Fourteen magnets spin round the stator of a small outrunner motor. This part carries them and closes their magnetic circuit. Heights are measured down from the shoulder of the motor's bell, where the part seats.

- Bell: spigot 25.94 mm across and 1.5 mm long. The rim above it is 28.5 mm across.
- Magnets: 4.1 mm wide, 7 mm long, from 1.5 to 8.5 mm down. Their outer faces lie on a 25.8 mm circle, with a glue line of 0.05 mm outside it. Each sends about 1.2 T across its face.
- Motor leads pass underneath, from 10 mm down.
- Torque 0.15 N m; speed 30,000 rpm.
- Air gap to the stator 0.2 mm, so roundness counts.
- Outdoors, in damp grass.
- Quantity: 12,000 a year.

Half of each magnet's flux runs round the wall to the next magnet, so the part must be magnetic steel, thick enough to stay short of saturation. In mild steel S235 with a 1.3 mm wall and 9.5 mm length, the flux density is 1.2 x 2.05 x 7 / (1.3 x 9.5) = 1.4 T once the flux has spread over the full length. The ring therefore runs 1 mm past the magnets' lower ends, which still leaves 0.5 mm to the leads.

The bore is 25.9 mm: room for magnets and glue, and a 0.04 mm press on the spigot. The outside, 28.5 mm, is flush with the bell's rim.

It is turned inside and out from steel tube in one chucking, which keeps the wall even and the balance good, and then blackened. Blackening holds off rust only while it is oiled, so the ring is wiped with oil once the magnets' glue has cured, and again after wet flights. With the magnets' pull, rotation adds only about 20 MPa of hoop stress.

CAD program (FreeCAD, mm):

```python
"""Rotor ring. z runs up from the motor's mounting face; the bell's shoulder, where the ring seats, is at z = 14.3."""

import FreeCAD as App
import Part
from FreeCAD import Vector

STATOR_D = 23
MAGNET_T = 1.2
AIR_GAP = 0.2
GLUE_LINE = 0.05
BELL_D, RING_Z, RING_TOP = 28.5, 4.8, 14.3
RING_BORE = STATOR_D + 2 * (AIR_GAP + MAGNET_T + GLUE_LINE)  # the ring's wall carries half a magnet's flux below the steel's knee

base = Vector(0, 0, RING_Z)
ring = Part.makeCylinder(BELL_D / 2, RING_TOP - RING_Z, base)
ring = ring.cut(Part.makeCylinder(RING_BORE / 2, RING_TOP - RING_Z, base))

result = ring
Part.show(result)
```
